Between a robot's tool-turning motor and its tool shaft stands an upright countershaft. This part brings the motor's belt drive onto it. Heights are from the shaft's shoulder, plus upward.
- Shaft: 10 mm, from 0 upward, over a 12 mm shoulder; key 3 × 3 × 12 centred at +8, standing 1.2 proud.
- Belt: 3GT, 9 wide, lower edge at −8.5, pulling up to 96 N; 60 teeth for the ratio.
- Belt flange: bought steel ring, 60.5 outside, 48 bore, 0.8 thick, to be fixed under the belt.
- Bearing housing: 33 mm across, top at −1. The upper bearing inside spans −10.5 to −2.5, and the belt should pull over it.
- A fixed plate lies at +21.5. Two more reach over the rim from opposite sides, with undersides at +4; they end 14 and 25 mm from the shaft's axis.
- Another drive's belt passes under the rim, its upper edge at −13.
- Torque 2.75 N m, reversing. 800 a year.

The belt has to run level with the upper bearing, but the shaft's shoulder is above that bearing. So the pulley is a cup turned upside down: a 3 mm web on the shoulder, and a toothed rim reaching down round the housing. A 35 mm recess clears the housing by 1 mm. The web's top, at +3, passes 1 mm under the nearer plate, and the rim's lower end, at −10.65, stays 2.3 mm above the other belt. The belt's middle comes to −4, within the bearing's width.

I turn it from toothed 6061 bar, 56.5 mm over the tips, and anodise it. The teeth reach 1.5 mm above the belt. Under them a thin spigot of 48 mm takes the steel flange, and its end is rolled over to hold it.

The hub is 20 mm across and 16 high over the web's underside. Its keyway is broached through. At 2.75 N m the key pushes with 550 N on the 9 × 1.2 mm between its round ends, or 51 MPa, which 6061 stands. An M3 set screw, a quarter turn from the key, stops it lifting.

The model, in CadQuery:

```python
"""Countershaft pulley. The shaft's shoulder lies at z = -4, so z is the brief's height less 4."""

import math
import cadquery as cq

LEAD_IN = 0.5
KEY_WIDTH = 3
# 3GT tooth: pitch line over the tips; the groove's depth, root and tip radii
TOOTH_PITCH = 3
TOOTH_LINE = 0.38
TOOTH_DEPTH = 1.14
TOOTH_ROOT = 1
TOOTH_TIP = 0.25
# First stage: teeth of the large pulley; belt's width and lower edge; bore of the large pulley's flange
LARGE = 60
BELT_WIDTH = 9
BELT_Z = -12.5
SPIGOT_D = 48
FLANGE = 0.8
SPIGOT_WALL = 2
STAKE = 0.6
TOOTH_SPARE = 1.5
BELT_ROOM = 0.75
HUB_WALL = 5

COUNTER_END_D = 10
COUNTER_PULLEY_Z = -4
COUNTER_HUB_TOP = 12
COUNTER_BOSS_D = 33
COUNTER_KEYWAY = COUNTER_END_D / 2 + 1.4
COUNTER_SET_SCREW_Z = COUNTER_HUB_TOP - 4.5


def chamfered(corners):
    """The corners (r, z) of a half section; a third number chamfers that corner."""
    points = []
    for k, (r, z, *size) in enumerate(corners):
        for other in (corners[k - 1], corners[(k + 1) % len(corners)]) if size else ():
            part = size[0] / math.dist((r, z), other[:2])
            points.append((r + (other[0] - r) * part, z + (other[1] - z) * part))
        points += [] if size else [(r, z)]
    return points


tip = round(TOOTH_PITCH * LARGE / math.tau - TOOTH_LINE, 2)
low, high = BELT_Z - BELT_ROOM, BELT_Z + BELT_WIDTH + TOOTH_SPARE
over = tip + LEAD_IN / 2
bore, hub = COUNTER_END_D / 2, COUNTER_END_D / 2 + HUB_WALL
recess = COUNTER_BOSS_D / 2 + 1
spigot = SPIGOT_D / 2
inner, lip = spigot - SPIGOT_WALL, spigot + STAKE
under = low - FLANGE
end = under - STAKE

# It reaches down over the countershaft's housing, so that its belt pulls on the upper bearing.
section = [
    (bore, COUNTER_PULLEY_Z, LEAD_IN),
    (recess, COUNTER_PULLEY_Z),
    (recess, low, LEAD_IN),
    (inner, low),
    # The spigot's end is rolled over the flange.
    (inner, end),
    (lip, end),
    (lip, under),
    (spigot, under),
    (spigot, low),
    (over, low),
    (over, high, 1.5 * LEAD_IN),
    (recess + HUB_WALL, high),
    (recess + HUB_WALL, -1, LEAD_IN),
    (hub, -1),
    (hub, COUNTER_HUB_TOP, LEAD_IN),
    (bore, COUNTER_HUB_TOP, 0.3),
]

# Section of pulley bar: round grooves that open over rounded tips.
toothed = (
    cq.Sketch()
    .circle(tip)
    .parray(tip - TOOTH_DEPTH + TOOTH_ROOT, 0, 360, LARGE)
    .circle(TOOTH_ROOT, mode="s")
    .reset()
    .vertices()
    .fillet(TOOTH_TIP)
    .reset()
)
bar = (
    cq.Workplane("XY", origin=(0, 0, end))
    .placeSketch(toothed)
    .extrude(COUNTER_HUB_TOP - end)
)

# Turned from pulley bar.
turned = (
    cq.Workplane("XZ")
    .polyline(chamfered(section))
    .close()
    .revolve(360, (0, 0, 0), (0, 1, 0))
)
wheel = bar.intersect(turned)

keyway = cq.Workplane("XY").box(COUNTER_KEYWAY, KEY_WIDTH, 40, centered=(False, True, True))
set_screw = (
    cq.Workplane("XZ", origin=(0, 0, COUNTER_SET_SCREW_Z))
    .circle(1.5)
    .extrude(-COUNTER_BOSS_D)
)

result = wheel.cut(keyway).cut(set_screw)
```
